A steel pushrod with an M2 x 0.4 thread, 10 mm long, has to be joined to a control horn on a model aircraft by a pivot that can be adjusted in length. With the pivot's axis as datum, the rod comes in square to it and ends 11 mm short of it at the neutral setting. The horn is a 2 mm thick plate with a rounded eye of 3 mm radius and a 2.15 mm hole. A 2 mm headed pin goes through both, with 5.6 mm between its head and its clip. The flap swings 20° each way, and the rod pushes and pulls with up to 19 N. It works outdoors. 12,000 are needed a year, two for each aircraft.

A fork puts the pin in double shear and keeps the pull central. Moulded PA6 is tough, runs on the steel pin without grease and takes a tapped thread. The body is 5.4 mm wide, which just fits the pin's 5.6 mm grip, and 20 mm long.

The slot is 10 mm deep and 2.3 mm wide at its base, so the 2 mm horn swings freely with little side play. Each tine is about 1.4 mm thick at the pin, with 1.2 mm above and below the hole: 19 N over those four sections is about 3 MPa.

The other half is solid and threaded for 10 mm. The rod uses 6 of them, and the rest lets it be screwed further in before it reaches the slot. The part is moulded along its length with 0.6 degrees of draft and a cored pilot. The cross hole for the pin is drilled afterwards, which saves a slide in the tool.

The part in CadQuery (millimetres):

```python
"""Clevis."""

import math

import cadquery as cq

ROD_THREAD = 2
CLEVIS, CLEVIS_SLOT, CLEVIS_NOSE, CLEVIS_PILOT = (5.4, 20, 4.6), (2.3, 10), 3, 1.4
PIN_HOLE = 2.1


def clevis_fork():
    """The slot between the clevis's tines."""
    floor = CLEVIS[1] - CLEVIS_SLOT[1]
    depth = CLEVIS_SLOT[1] + 1
    inner = CLEVIS_SLOT[0] / 2
    outer = inner + depth * math.tan(math.radians(0.6))
    return (
        cq.Workplane("XY")
        .polyline([(-inner, floor), (inner, floor), (outer, floor + depth), (-outer, floor + depth)])
        .close()
        .extrude(CLEVIS[2], both=True)
    )


def clevis_blank():
    """As moulded: the rod comes in along y at the origin."""
    width, length, height = CLEVIS
    profile = cq.Sketch().rect(width, height).vertices().fillet(0.8)
    pilot = cq.Workplane("XZ").circle(CLEVIS_PILOT / 2).extrude(-length)
    return (
        cq.Workplane("XZ", origin=(0, length, 0))
        .placeSketch(profile)
        .extrude(length, taper=0.6)
        .cut(clevis_fork())
        .cut(pilot)
    )


rod_hole = cq.Workplane("XZ").circle(ROD_THREAD / 2).extrude(-(CLEVIS[1] - CLEVIS_SLOT[1] + 1))
pin_hole = (
    cq.Workplane("YZ")
    .center(CLEVIS[1] - CLEVIS_NOSE, 0)
    .circle(PIN_HOLE / 2)
    .extrude(CLEVIS[0], both=True)
)

result = clevis_blank().cut(rod_hole).cut(pin_hole)
```
